- Pump chamber of a sealed rolling-piston helium compressor.
- Datum, in mm: shaft axis on the lower face; angles anticlockwise from the vane, seen from above.
- Roller: 49.92 across, 31.96 high, throw 6, 3,400 rpm.
- Vane: 4.96 x 31.96, 26 long. Two springs, 11 across, push it from the shell's wall, at heights 9 and 23.
- Bearings, 108 across, close both ends: M6 screws at radius 47.5, at 50° and every 72°; 4 mm dowels at 86° and 230°.
- Shell: 133 bore, with a 131 land above as stop. M5 screws at radius 60, at 12°, 132° and 252°, hold a ring below.
- Suction nose: 16.05 across, at 25°, height 16, inward to radius 55.
- Discharge port above: 8 across, radius 30, at -16°.
- Discharge gas surrounds it; 13 bar difference at most, 110 °C. Oil must drain past.
- 400 a year.

Roller and throw fix the chamber: 2 x (24.96 + 6) = 61.92, so a bore of 62 leaves 0.04 at the wall. A height of 32 leaves 0.04 over the roller. The sweep is 34 cm³ a turn.

Cast iron runs well against steel in oil, and sand casting gives the lobed outside without milling. Faces are ground and the bore is honed.

- **Lobes:** three reach the shell. Between them the waist, at most 112 across, leaves 10.5 or more for oil to drain. One lobe is about 53 wide, to hold vane, springs and suction port.
- **Vane slot:** 5 wide, wire-cut. Its flanks take up to 1.3 MPa x 12 x 32 = 500 N from the vane. It ends in an 8 hole at radius 57, which opens beyond the bearings' edge, so discharge gas presses on the vane's back.
- **Spring holes:** 11.5 across, from radius 40 out to the rim.
- **Suction:** a 13 bore, widened to 16 from radius 54 for the nose.
- **Notch:** 3 deep in the bore's upper edge, it leads the last gas to the discharge port.

The model, in CadQuery:

```python
"""Cylinder."""

from math import cos, radians, sin, tan
import cadquery as cq

SIDES = (-1, 1)


def polar(r, angle):
    return (r * cos(radians(angle)), r * sin(radians(angle)))


SHELL_D = 140
SHELL_T = 3.5
SHELL_BORE = SHELL_D - 2 * SHELL_T
SUCTION_LAG = 25
DISCHARGE_LEAD = -16
BORE = 62
CYLINDER_H = 32
CYLINDER_D, CYLINDER_WAIST, DRAFT, CAST_STOCK = SHELL_BORE - 0.1, 112, 1.5, 2.5
LOBE_ANGLES, LOBE_WIDTHS, CARRIER_SCREW_R = (12, 132, 252), (54, 20, 20), 60
CARRIER_SCREWS = [polar(CARRIER_SCREW_R, a) for a in LOBE_ANGLES]
SUCTION_D, SUCTION_SEAT_R, SUCTION_SEAT_D = 13, 54, 16
VANE_T = 5
SLOT_END_R = 57
SLOT_END_D = 8
SPRING_HOLE_D = 11.5
SPRING_HOLE_R = 40
SPRING_ZS = [CYLINDER_H / 2 + 7 * s for s in SIDES]
PUMP_BOLT_R = 47.5
DOWEL = (4, 16)
PUMP_BOLTS = [polar(PUMP_BOLT_R, 50 + 72 * k) for k in range(5)]
DOWELS = [polar(PUMP_BOLT_R, a) for a in (86, 230)]
PORT_AT = polar(30, DISCHARGE_LEAD)
PORT_D = 8


def blind_hole(bottom, outward, d, depth, point=118):
    """A drilled hole with the point of its drill."""
    tip = d / 2 / tan(radians(point / 2))
    return (
        cq.Workplane(cq.Plane(origin=bottom, xDir=outward, normal=(0, 0, 1)))
        .polyline([(-tip, 0), (0, d / 2), (depth, d / 2), (depth, 0)])
        .close()
        .revolve(360, (0, 0, 0), (1, 0, 0))
    )


def lobed_outline(waist, reach, lobes, blend):
    """A disc with straight lobes, each as (angle, width)."""
    outline = cq.Sketch().circle(waist / 2)
    for angle, width in lobes:
        outline = outline.push([polar(reach / 2, angle)]).rect(reach, width, angle)
    # the corners between disc and lobes; the lobes' ends lie far outside this box
    roots = cq.selectors.BoxSelector((-waist / 2, -waist / 2, -1), (waist / 2, waist / 2, 1))
    return outline.reset().clean().vertices(roots).fillet(blend).reset()


def cylinder_casting(stock):
    """The cylinder's outside, with stock on the faces and draft upward from the parting. Its lobes run far past the rim, which is cut afterwards."""
    high = CYLINDER_H + 2 * stock
    sections = [
        lobed_outline(
            CYLINDER_WAIST - lean,
            SHELL_D,
            [(a, w - lean) for a, w in zip(LOBE_ANGLES, LOBE_WIDTHS)],
            5 + lean / 2,
        ).moved(cq.Location(cq.Vector(0, 0, z)))
        for z, lean in ((-stock, 0), (high - stock, 2 * high * tan(radians(DRAFT))))
    ]
    return cq.Workplane("XY").placeSketch(*sections).loft(ruled=True)


# oil runs back to the sump between the lobes
body = cylinder_casting(CAST_STOCK).intersect(
    cq.Workplane("XY").circle(CYLINDER_D / 2).extrude(CYLINDER_H)
)
body = body.cut(
    cq.Workplane("XY").box(SLOT_END_R, VANE_T, CYLINDER_H, centered=(False, True, False))
)
for places, d in (
    ([(0, 0)], BORE),
    ([(SLOT_END_R, 0)], SLOT_END_D),
    (PUMP_BOLTS, 6),
    (CARRIER_SCREWS, 5.5),
    (DOWELS, DOWEL[0]),
):
    body = body.cut(cq.Workplane("XY").pushPoints(places).circle(d / 2).extrude(CYLINDER_H))

# notch that leads the last gas to the discharge port
notch = cq.Solid.makeCone(
    PORT_D / 2, 0, PORT_D / 2, cq.Vector(*PORT_AT, CYLINDER_H), cq.Vector(0, 0, -1)
)
body = body.cut(cq.Workplane(obj=notch))

for z in SPRING_ZS:
    body = body.cut(blind_hole((SPRING_HOLE_R, 0, z), (1, 0, 0), SPRING_HOLE_D, 30))

suction = (*polar(1, SUCTION_LAG), 0)
body = body.cut(
    cq.Workplane(cq.Plane(origin=(0, 0, CYLINDER_H / 2), xDir=(0, 0, 1), normal=suction))
    .circle(SUCTION_D / 2)
    .extrude(SHELL_D)
)
seat = (*polar(SUCTION_SEAT_R, SUCTION_LAG), CYLINDER_H / 2)
body = body.cut(blind_hole(seat, suction, SUCTION_SEAT_D, 15))

result = body
```
